Carrier for a felt gear that oils a rack below a steel deck. The gear turns on a post that hangs from this part. Datum: centre of the deck's opening, on the deck's top.

- Opening: 110 mm across the track, 90 mm along it; the part covers it.
- Deck threads: two M10, 70 mm to each side across the track.
- Post: 25 mm shoulder, with a spigot 16 mm in diameter and 6 mm long, and an M10 thread in its end.
- The felt's pressure on the rack is set by moving the part up to 4 mm either way across the track.
- A 4 mm oil tube passes down beside the post, at least 30 mm from its axis.
- A drive unit's plate begins 65 mm away along the track.
- Forces are small, under 50 N.
- Felt and post must lift out together for inspection.
- 20 a year.

Felt and post have to come out as one, so the plate is both their carrier and the lid of the opening. With forces this small, its size follows from the opening and the screws: 180 by 104 mm, laser cut from 15 mm S235.

It overlaps the opening by 35 mm at the screwed ends and 7 mm at the sides, and stays 13 mm clear of the drive's plate. Two slots, 11 mm wide with 8 mm between end centres, give 4 mm of setting each way.

The thickness leaves room for a real seat. A reamed 16 mm bore, 7 mm deep, takes the spigot with 1 mm to spare, so the post's shoulder seats on the plate and holds it square. An M10 screw passes down through an 11 mm hole and pulls it home.

The oil tube passes through an 8 mm hole, 45 mm from the post's axis.

The part in CadQuery (millimetres):

```python
"""Felt plate."""

from math import radians, tan
import cadquery as cq

CLEAR = {4: 4.5, 5: 5.5, 6: 6.6, 8: 9, 10: 11, 12: 13.5, 16: 17.5}  # ISO 273 clearance holes


def grid(xs, ys):
    return [(x, y) for x in xs for y in ys]


def row(count, pitch):
    """Evenly spaced places, centred on 0."""
    return [(k - (count - 1) / 2) * pitch for k in range(count)]


DRIVE_R = 10
DRIVE_ADJUST = 8
FELT_PLATE, FELT_SLOTS, FELT_OIL_HOLE = (180, 104, 15), grid(row(2, 140), [0]), (45, 0, 8)  # it lifts out with the felt, and opens the mesh to view; hole: place, diameter
POST_SPIGOT = (16, 6)

plate = (
    cq.Workplane("XY")
    .box(*FELT_PLATE, centered=(True, True, False))
    .edges("|Z")
    .fillet(DRIVE_R)
    .faces(">Z")
    .workplane(origin=(0, 0, 0))
    .pushPoints(FELT_SLOTS)
    .slot2D(DRIVE_ADJUST + CLEAR[10], CLEAR[10])
    .cutThruAll()
    .pushPoints([FELT_OIL_HOLE[:2]])
    .hole(FELT_OIL_HOLE[2])
    .pushPoints([(0, 0)])
    .hole(CLEAR[10])
)

spigot_bore = (
    cq.Workplane("XZ")
    .polyline([
        (0, 0),
        (POST_SPIGOT[0] / 2, 0),
        (POST_SPIGOT[0] / 2, POST_SPIGOT[1] + 1),
        (0, POST_SPIGOT[1] + 1 + POST_SPIGOT[0] / 2 / tan(radians(59))),
    ])
    .close()
    .revolve(360, (0, 0, 0), (0, 1, 0))
)

result = plate.cut(spigot_bore)
```
